- Long side of a frame round a drone's tank. It links two legs and holds the top of a battery box.
- Datum: middle of its length; it lies level.
- Legs: flat-sided rings at ±188 mm, each with a level M4 bolt.
- Battery box, outboard on spacers: M5 bolts at ±60 mm, heads on the tank side.
- Corner plates wrap the outside of the frame: M3 screws from outside at ±248 and ±266 mm, with no room for nuts. The frame's corners are at ±282 mm.
- Room: 8 mm between the rings' flats and the tank, bolt heads included.
- Load: in a 3 g landing the box pulls outward with 46 N at each M5 bolt.
- Wet and dusty.
- 240 a year.

Thickness is the argument here. Of the 8 mm beside the tank, an M5 button head takes 2.75 mm and the tank needs a little air. At 3 mm the strip leaves about 2 mm free.

It is cut flat from 7075-T6, 18 mm high and 558 mm long. The M3 holes are tapped in a jig, six turns deep, because nuts would face the tank. The rest are clearance holes. Bare 7075 pits in the wet, so the strip is anodised once its holes are made.

The price is stiffness. Between ring and box the strip spans 128 mm, so 46 N makes 5.9 N m. On the section left beside the 5.5 mm hole that is about 310 MPa: safe in this alloy, but springy. If its ends could tilt freely at the rings, and the box held it straight between the M5 bolts, it would bow some 11 mm. Its run-on to the corner plates reduces that, by an amount I would measure. It bows away from the tank.

The part in OpenSCAD (millimetres):

```openscad
// Side strip, drawn lying flat: x along it from its middle, y up in the frame, z outboard from its tank-side face.

$fn = 96;

CLEAR = [[3, 3.4], [4, 4.5], [5, 5.5], [6, 6.6]];    // clearance holes
SKID_Y = 345;
LEAN = 16;
RING_S = 570;
STRIP_T = 3;
STRIP_H = 18;
STRIP_Y = 279;
RING_Y = SKID_Y - RING_S * sin(LEAN);
CORNER_HOLES = [16, 34];
BOX_BOLT_Y = 60;
CORNER_Y = STRIP_Y + STRIP_T;
STRIP_HOLES = [for (h = CORNER_HOLES) CORNER_Y - h];
eps = 0.01;

// A pair of through holes, at x either side of the middle
module holes(x, d) {
    for (s = [-1, 1])
        translate([s * x, 0, -eps])
            cylinder(d = d, h = STRIP_T + 2 * eps);
}

difference() {
    translate([-STRIP_Y, -STRIP_H / 2, 0])
        cube([2 * STRIP_Y, STRIP_H, STRIP_T]);
    for (x = STRIP_HOLES)
        holes(x, 3);
    holes(RING_Y, lookup(4, CLEAR));
    holes(BOX_BOLT_Y, lookup(5, CLEAR));
}
```
